The emergency stop button on our cart's yellow cover needs a bright orange surround that carries the button and shields it from knocks from the side. One per cart, 60 a year.

The datum is the cover's outer face at the button's axis. The face is flat over 82 mm and 5 mm thick. It has a 30.5 mm hole on the axis and two 4 mm holes, 28 mm to the left and right, reached from inside. The button is made for a 22.5 mm panel hole. In front of its panel it has a body 29.5 mm across and 11 mm high, then a 40 mm head whose underside stands 20 mm off the panel and moves in by 5. Its nut, 29 mm across, should tighten on your part alone, through the cover's hole. A palm must always be able to press the head fully home. Expect slaps of 250 N.

Yellow acetal rod gives the colour right through, so scratches don't show and nothing needs painting. The orange asked for is the wrong colour here: the ground behind an emergency stop's red head must be yellow (ISO 13850). The lead engineer should confirm this departure from the brief before the rod is bought. A round part at 60 a year is turned, with no mould, and its slot is then milled.

The button clamps on a 2 mm floor with a 22.5 mm hole, and its nut passes through the cover. A slap shears that floor round the button's body: 250 N over π x 29.5 x 2 mm² is 1.3 MPa.

Height is set by the head. Its underside is 22 mm above the cover and comes down to 17, so the crest below it stops at 16 mm and the palm always gets the full stroke. The well is 44 mm across, wider than the head. From a 54 mm crest the outside curves down to 74 mm at the foot, so a sideways knock on the collar slides off. Alone, that would shield the button's body only: the head starts 22 mm above the cover, 6 mm higher than the crest, and a knock there would still land on it. So the wall is turned up to 30 mm, 44 mm inside and 54 mm outside, then a 36 mm slot is milled across it from top to bottom, down to the 16 mm crest, for the finger and thumb that twist the head out again. That leaves a guard at the head's left and right, with 2 mm of play. The head is 19 mm high, so its top comes down from 41 to 36 mm, still 6 mm above the guards, and the palm keeps the full stroke. The guards cover the lower 8 mm of the head. The 11 mm above them stay bare for the palm, so a knock there, or one along the slot, can still stop the cart. A knock of 250 N at a guard's top bends its root, at least 25 mm wide and 5 mm thick, with 250 x 14 / (25 x 5² / 6) = 34 MPa, about half of acetal's yield strength. Try both the slap and the twist, with gloves on, on the first one.

Two 2.7 mm pilot holes, 11 mm deep from the back, take tapping screws from inside the cover. No fixing shows, and about 3 mm of plastic remains round their ends.

The part in OpenSCAD (millimetres):

```openscad
// Stop collar, turned from yellow acetal rod.

$fn = 180;
eps = 0.01;

STOP_HOLE = 22.5;
COLLAR_D = 74;
COLLAR_H = 16;
COLLAR_WELL = 44;
COLLAR_CREST = 54;
COLLAR_GUARD_H = 30;
COLLAR_SLOT = 36;  // the slot lets finger and thumb twist the head
COLLAR_FLOOR = 2;
COLLAR_SCREW_X = 28;
COLLAR_PILOT = [2.7, 11];  // diameter, depth

// Points between a and b on the arc of radius r that bulges to the right of a-b
function arc_between(a, b, r, steps = 32) =
    let (
        d = b - a,
        n = [d.y, -d.x] / norm(d),
        c = (a + b) / 2 - n * sqrt(r * r - d * d / 4),
        start = atan2(a.y - c.y, a.x - c.x),
        end = atan2(b.y - c.y, b.x - c.x)
    )
    [for (i = [1 : steps - 1])
        let (t = start + (end - start) * i / steps)
        c + r * [cos(t), sin(t)]];

module body() {
    crest = [COLLAR_CREST / 2, COLLAR_H];
    foot = [COLLAR_D / 2, COLLAR_FLOOR];
    rotate_extrude()
        polygon(concat(
            [
                [COLLAR_D / 2, 0],
                [STOP_HOLE / 2, 0],
                [STOP_HOLE / 2, COLLAR_FLOOR],
                [COLLAR_WELL / 2, COLLAR_FLOOR],
                [COLLAR_WELL / 2, COLLAR_H],
                crest
            ],
            // from crest down to foot
            let (rise = arc_between(foot, crest, COLLAR_H))
                [for (i = [len(rise) - 1 : -1 : 0]) rise[i]],
            [foot]
        ));
}

// guards at the head's left and right
module guards() {
    translate([0, 0, COLLAR_H - eps])
        linear_extrude(COLLAR_GUARD_H - COLLAR_H + eps)
            difference() {
                circle(d = COLLAR_CREST);
                circle(d = COLLAR_WELL);
                square([COLLAR_SLOT, COLLAR_D], center = true);
            }
}

difference() {
    union() {
        body();
        guards();
    }
    // screw pilots, from below
    for (x = [-COLLAR_SCREW_X, COLLAR_SCREW_X])
        translate([x, 0, -eps])
            cylinder(d = COLLAR_PILOT[0], h = COLLAR_PILOT[1] + eps);
}
```
